A cable chain brings signals, air and argon to the moving carriage of a seam welder. The chain's last bracket needs a stand on the carriage's deck, and this part is that stand.

Datum: the midpoint between two M6 threads in the deck, which lie 22 mm apart along the travel.

- The bracket's underside is 67 mm above the deck. It is fixed by two M5 screws from above, 2 mm along the travel from the datum, and 49 and 71 mm behind it.
- The chain is 56 mm wide, from 32 to 88 mm behind the datum.
- A connector box on the deck ends 50 mm to the left of the datum.
- The chain pulls with up to about 30 N, mostly along the travel, and reverses at every weld. It pulls at its pivots, 21 mm above the bracket's underside.
- With the chain in place, the deck screws must still be reachable from above.
- 40 a year.

The deck screws lie in front of the chain and the bracket lies above and behind them, so the part becomes a Z. The foot points forward, clear of the top flange, and a key reaches both M6 screws from above.

It is one strip of 3 mm S235, 40 mm wide, laser-cut, bent twice and powder coated. The strip's width lies along the travel. The chain's main pull therefore acts along the upright web, where it is stiff. As it acts 36 mm behind the web, it also twists it: 1,080 N·mm / 114 mm³ = 9 MPa. A stray 30 N sideways at the pivots, 88 mm above the deck, bends the 3 mm thickness: 2,640 N·mm / 60 mm³ = 44 MPa.

The web stands 24 mm behind the datum, which leaves 6.5 mm to the chain's side. The flange reaches 88 mm, the chain's far side, and so supports the whole bracket.

The sheet is too thin for a good M5 thread, so the flange has two 6.4 mm holes for press-in nuts.

The model, in CadQuery:

```python
"""Chain post.

The origin lies on the deck, 50 to the left of the brief's datum and 8 behind it.
X runs to the right along the travel, Y to the back, Z up.
"""

import math
import cadquery as cq


def sin(angle):
    return math.sin(math.radians(angle))


def cos(angle):
    return math.cos(math.radians(angle))


def span(size, mid=0):
    return (mid - size / 2, mid + size / 2)


def grid(us, vs):
    return [(u, v) for u in us for v in vs]


CLEAR = {4: 4.5, 5: 5.5, 6: 6.6, 8: 9, 10: 11, 12: 13.5, 16: 18, 20: 22}
CLINCH = {4: (5.4, 7.9, 2), 5: (6.4, 8.7, 2), 6: (8.7, 11, 4)}  # self-clinching nuts: hole, body, height
COVER_T = 3
BEAM_Y = 345
BEAM_Z = 1515
CARRIAGE_X = 15
CARRIAGE_W = 140
CARRIAGE_TOP = 257
TOP_T = 20
DECK_Z = BEAM_Z + CARRIAGE_TOP + TOP_T


class SMALL:
    """Signal chain."""

    pitch = 56
    height = 42
    width = 56
    screw = 5
    links = 23
    y = 397
    start = (812, 1661)
    lying = 120
    radius = 109
    rise = 0


CHAIN_POST_SCREWS = grid(span(22, 50), [-8])


def chain_shape(chain, lying, radius):
    """Each link's heading, and the pivots in (x, z)."""
    headings = [min(max(math.degrees(((k + 0.5) * chain.pitch - lying) / radius), 0), 180 - chain.rise) for k in range(chain.links)]
    pivots = [chain.start]
    for heading in headings:
        pivots.append((pivots[-1][0] + chain.pitch * cos(heading), pivots[-1][1] + chain.pitch * sin(heading)))
    return headings, pivots


def chain_end(chain):
    return chain_shape(chain, chain.lying, chain.radius)[1][-1]


def chain_screws(chain, pivot_x=0, y=0):
    return grid([pivot_x - 0.7 * chain.pitch], span(0.4 * chain.width, y))


t, (x, z), y = COVER_T, chain_end(SMALL), SMALL.y - BEAM_Y
top, web = z - SMALL.height / 2 - DECK_Z, y - SMALL.width / 2 - 8
left, right = 30, CARRIAGE_W / 2
front, back = web - t / 2, web + t / 2
end = y + SMALL.width / 2
r = 3.5  # inside bend radius


def bend_edges(*corners):
    """The edges along X through two corners given in (y, z)."""
    a, b = (cq.selectors.NearestToPointSelector(((left + right) / 2, *c)) for c in corners)
    return a + b


post = (
    cq.Workplane("YZ", origin=(left, 0, 0))
    .polyline([
        (web - 36, 0), (back, 0), (back, top - t), (end, top - t),
        (end, top), (front, top), (front, t), (web - 36, t),
    ])
    .close()
    .extrude(right - left)
)
post = post.edges(bend_edges((front, t), (back, top - t))).fillet(r)
post = post.edges(bend_edges((back, 0), (front, top))).fillet(r + t)

foot_holes = cq.Workplane("XY").pushPoints(CHAIN_POST_SCREWS).circle(CLEAR[6] / 2).extrude(t)
chain_holes = (
    cq.Workplane("XY", origin=(0, 0, top))
    .pushPoints(chain_screws(SMALL, x - CARRIAGE_X, y))
    .circle(CLINCH[SMALL.screw][0] / 2)
    .extrude(-t)
)

result = post.cut(foot_holes).cut(chain_holes)
```
